Please design the lowest course of a vacuum pump's body, 200 a year. Heights are from the underside of the boiler plate.

The plate, 499.8 across and 23 high at its rim, closes the course. At 278 a cone 510 outside carries on upwards. Inside, a jet assembly 490 across must pass. At the back an exhaust duct of 105 bore meets the wall, centred at 175; gas and returning oil pass through. A thin lintel, curved to lie on a 510 cylinder, hangs at the back with its top edge at 0 and needs something to hold it. A 20 mm water tube lies on the outside from 212 up.

Two caster arms, 10 thick and 162 wide, meet the outside with their undersides at 68. Each brings 880 N upwards, 152 outside the wall, plus 73 N·m at floor joints.

Inside is vacuum and silicone oil at about 240 °C; outside is air.

The arms decide the wall, not the vacuum. Each brings 880 N × 0.152 m + 73 = 207 N·m over 162 mm. Shared above and below the arm, that is 639 N·mm per mm, or about 150 MPa in 5 mm of steel. At 3 mm it would pass 400 MPa, so I take 5 mm S355.

The blank is laser cut, rolled to 510 outside and seam welded. That leaves a 500 bore for the boiler plate and 5 mm a side round the jet assembly. The course is 283 high: it runs from 5 below the plate's underside, which gives the lintel an overlap to be welded to, up to the cone.

The exhaust port is 104 across, just inside the duct's 105 bore. It is milled after rolling, because a hole that size would make the blank kink in the rolls. The inside is nickel plated against the oil and the outside painted.

CAD program (FreeCAD, mm):

```python
"""Boiler shell. Its lower edge is at z = 0, 5 below the underside of the boiler plate.

SHELL_Z, LOWER_Z and FORE_Z are heights above the floor, which is 150 below that underside.
"""

import FreeCAD as App
import Part
from FreeCAD import Vector

WALL = 5
BODY_R = 255
SHELL_Z = 145
LOWER_Z = 428
FORE_Z = 325
FORE_PORT = 104
ALONG_Y = Vector(0, 1, 0)


def tube(d, bore, h):
    return Part.makeCylinder(d / 2, h).cut(Part.makeCylinder(bore / 2, h))


r = BODY_R
t = WALL
h = LOWER_Z - SHELL_Z
port = FORE_PORT
port_z = FORE_Z - SHELL_Z

piece = tube(2 * r, 2 * (r - t), h)
piece = piece.cut(Part.makeCylinder(port / 2, 2 * r, Vector(0, 0, port_z), ALONG_Y))

result = piece
Part.show(result)
```
